Where the leads leave a servo motor's housing, a block is screwed down metal to metal, and a seal between the two must keep splashed coolant out to IP65. The block's underside has a groove for it, 4.5 mm wide and 1.6 mm deep, whose middle line is a rectangle of 55 x 49 mm with 4.5 mm corners; the housing's face is flat and reaches 115 °C. One is needed for each motor, 3,000 a year.

The metal faces set the gap, so the seal's own thickness decides how hard it is pressed. At 2 mm in a 1.6 mm groove it is squeezed by 0.4 mm, or 20%, however tight the screws are.

Rubber gives way sideways but hardly shrinks in volume, so the groove must not be full. The strip is 3 mm wide: 3 × 2 = 6 mm² in a groove of 4.5 × 1.6 = 7.2 mm². Pressed flat it spreads to about 3.75 mm and still has room on both sides.

FKM stands 115 °C for years, where NBR would harden. The ring follows the groove's middle line, 58 x 52 mm outside with 6 mm corners. It is flat, so a steel-rule die cuts it from 2 mm sheet, a cheap tool for 3,000 a year. It comes out in one piece, with no joint to leak.

The model, in build123d:

```python
"""Riser gasket."""

from build123d import *

SEAL_RING_W = 3
SEAL_RING_T = 2
SEAL_RINGS = {"riser": ((58, 52), 6), "elbow": ((64, 58), 13.5)}  # outline and corner of the gaskets under and on the riser


def seal_band(name, width):
    """A band of that width along the middle line of a ring gasket."""
    (a, b), corner = SEAL_RINGS[name]
    with BuildSketch() as band:
        for more, mode in ((width - SEAL_RING_W, Mode.ADD), (-width - SEAL_RING_W, Mode.SUBTRACT)):
            RectangleRounded(a + more, b + more, corner + more / 2, mode=mode)
    return band.sketch


name = "riser"

with BuildPart() as gasket:
    extrude(seal_band(name, SEAL_RING_W), SEAL_RING_T)

result = gasket.part
```
